Design the inner guide for a robot's cable bundle where it passes the first joint. The bundle is about 24 mm across, in a woven sleeve, and twists 170° each way for years. It must never rub on metal.

The guide sits in a steel pipe that turns with the upper casting. From the casting's deck, downward:
- Pipe bore: 53 mm for the first 20 mm, then 52 mm to its end at 146 mm.
- The base's iron ceiling, with a 64 mm hole, ends at 156 mm. The bundle swings out below it.

Above the deck, coolant and oil may collect. A rubber boot with a 56 mm cuff, 12 mm deep, closes the top round the bundle and is held by a hose clamp.

The guide should need no screws. 150 a year.

Acetal slides well against a woven sleeve and machines cleanly. At 150 a year a mould would not pay, so the liner is turned from tube, in light cuts because the long wall gives way.

The bore is 42 mm, which leaves a 24 mm bundle free to twist. Both mouths flare to 48 mm, so the bundle bends over a slope and not over an edge. The lower mouth lies 160 mm down, 14 mm past the steel pipe and 4 mm below the iron ceiling. The bundle therefore never touches metal here.

The head, 53.3 mm across, presses into the pipe's 53 mm seat, which holds it without screws. A press of 0.08 mm would be too light: across the head, acetal shrinks 0.005 mm per degree more than steel, so about 15 degrees of cooling would use it up. The liner would then sit loose, and oil could creep in under its collar. The 0.3 mm last for about 60 degrees, and still for 30 if the acetal creeps and loses half of them. Below it the outside is 51.2 mm and slides in with 0.4 mm all round.

A collar 56 mm across rests on the pipe's end, level with the deck. It stands 14 mm high, so puddles stay below the mouth, and takes the boot and its clamp.

The model, in build123d:

```python
"""Pipe liner."""

import math
from functools import cache
from build123d import *

X, Y, Z = Vector(1, 0, 0), Vector(0, 1, 0), Vector(0, 0, 1)
AXES = {"x": X, "y": Y, "z": Z}
LINER_SEAT = 53
LINER_PRESS = 0.3  # acetal creeps, and shrinks more than the steel round it


def spot(axis, level, u=0, v=0):
    """A point at a level along an axis; u and v are the other two coordinates in their usual order."""
    return Vector(*{"x": (level, u, v), "y": (u, level, v), "z": (u, v, level)}[axis])


def rounded_face(points, radii):
    """A flat face through points, each corner rounded to its radius."""
    corners = []
    for a, b, c, r in zip(points[-1:] + points[:-1], points, points[1:] + points[:1], radii):
        back, on = (a - b).normalized(), (c - b).normalized()
        half = math.radians(back.get_angle(on)) / 2
        corners.append((b + back * (r / math.tan(half)), b + (back + on).normalized() * (r / math.sin(half) - r), b + on * (r / math.tan(half))) if r else (b, None, b))
    edges = []
    for (start, middle, end), following in zip(corners, corners[1:] + corners[:1]):
        if middle is not None:
            edges.append(Edge.make_three_point_arc(start, middle, end))
        if (following[0] - end).length > 1e-6:
            edges.append(Edge.make_line(end, following[0]))
    return Face(Wire(edges))


def turned(profile, axis="z", centre=(0, 0), mode=Mode.ADD):
    """Revolves a profile of (radius, level) or (radius, level, corner radius)."""
    section = rounded_face([spot(axis, c[1], centre[0] + c[0], centre[1]) for c in profile], [c[2] if c[2:] else 0 for c in profile])
    revolve(section, Axis(spot(axis, 0, *centre), AXES[axis]), mode=mode)


LINER_BORE = 42
LINER_END = -160
COLLAR_D = 56
COLLAR_H = 14
LINER_PROFILE = [(LINER_BORE / 2 + 3.2, LINER_END), (25, LINER_END), (25.6, LINER_END + 1), (25.6, -19), ((LINER_SEAT + LINER_PRESS) / 2, -17), ((LINER_SEAT + LINER_PRESS) / 2, 0), (COLLAR_D / 2, 0),
                 (COLLAR_D / 2, COLLAR_H - 1), (COLLAR_D / 2 - 1, COLLAR_H), (LINER_BORE / 2 + 3.2, COLLAR_H), (LINER_BORE / 2 + 1.2, COLLAR_H - 2.5), (LINER_BORE / 2, COLLAR_H - 8),
                 (LINER_BORE / 2, LINER_END + 8), (LINER_BORE / 2 + 1.2, LINER_END + 2.5)]


@cache
def make_pipe_liner():
    with BuildPart() as liner:
        turned(LINER_PROFILE)
    return liner.part


result = make_pipe_liner()
```
